Top shelf of a bedside table, for a lamp and a glass. Take x from the shelf's front joint towards the rear, and heights from the dowel axes.

- Two side panels stand 364 mm apart. From each, 6 mm dowels project 18 mm at x 25, 126 and 227.
- In front, a solid nosing joins at x 0 along the full width, with a tongue 4.8 mm thick and 6 long, centred on the dowel level.
- A back panel 4 mm thick comes up from below at x 243 to 247. Its top edge is 2 mm below the dowel level.
- An 80 mm stack of books stands on a floor 103.5 mm below the dowel level.
- Loads: 100 N spread over the top, or 300 N from a hand at the middle of the front.
- Bedroom air, 30 to 75 % humidity. We need 2,000 a year.

The shelf spans 364 mm between fixed sides, so it should neither sag nor change width with the seasons. Veneered plywood, 15 mm thick and 252 deep, does both jobs. Taking 4,000 MPa for its stiffness, 100 N spread over it bends it about 0.2 mm. If only the front 100 mm resists the hand, less the slot, the stress is about 8 MPa.

The board is sawn square and its ends are bored 19 mm deep, which leaves 1 mm beyond each dowel for glue. The front slot is 5 mm high and 6.5 deep. It takes the tongue with 0.2 mm of play and leaves 5 mm of board above and below.

The back's groove, in the underside, is 4.2 mm wide and 6 deep. It leaves 9 mm of board over it and a 4.9 mm strip behind. The underside stays 96 mm above the books' floor.

CAD program (OpenSCAD, mm):

```openscad
// Shelf.

$fn = 96;

DEPTH = 330;
WIDTH = 430;
BOARD = 15; // veneered plywood, calibrated to 0.2
THIN = 4; // plywood of the back panel
FIT = 0.2;
LEG_T = 18;
SHELF_SETBACK = 51;
LIPPING_W = 23;
REVEAL = 4;
SLOT_W = 5;
SLOT_DEPTH = 6.5;
BACK_INSET = 9;
BACK_GROOVE = 6;
DOWEL_D = 6;
DOWEL_BORE = 19;
BOARD_MARGIN = 25;
INSIDE = WIDTH - 2 * (LEG_T + BOARD);
FRONT_X = -DEPTH / 2;
REAR_X = DEPTH / 2;
GROOVE_W = THIN + FIT;
BACK_X = REAR_X - BACK_INSET - THIN;
SHELF_X = FRONT_X + SHELF_SETBACK + LIPPING_W;
SHELF_D = REAR_X - REVEAL - SHELF_X;
SHELF_DOWELS = [BOARD_MARGIN, SHELF_D / 2, SHELF_D - BOARD_MARGIN];
EPS = 0.01;

module bores(dowels) {
    for (x = dowels)
        translate([x, INSIDE / 2 + EPS, BOARD / 2])
            rotate([90, 0, 0])
                cylinder(d = DOWEL_D, h = DOWEL_BORE + EPS);
}

// A board that is dowelled between the sides; its origin is the middle of the lower front edge.
module cross_member(depth, dowels) {
    difference() {
        translate([0, -INSIDE / 2, 0])
            cube([depth, INSIDE, BOARD]);
        bores(dowels);
        mirror([0, 1, 0])
            bores(dowels);
    }
}

module lipped_board(depth, dowels) {
    difference() {
        cross_member(depth, dowels);
        // for the lipping's tongue
        translate([-EPS, -INSIDE / 2 - EPS, (BOARD - SLOT_W) / 2])
            cube([SLOT_DEPTH + EPS, INSIDE + 2 * EPS, SLOT_W]);
    }
}

module groove() {
    translate([BACK_X + THIN / 2 - SHELF_X - GROOVE_W / 2, -INSIDE / 2 - EPS, -EPS])
        cube([GROOVE_W, INSIDE + 2 * EPS, BACK_GROOVE + EPS]);
}

module shelf() {
    difference() {
        lipped_board(SHELF_D, SHELF_DOWELS);
        groove(); // for the back
    }
}

shelf();
```
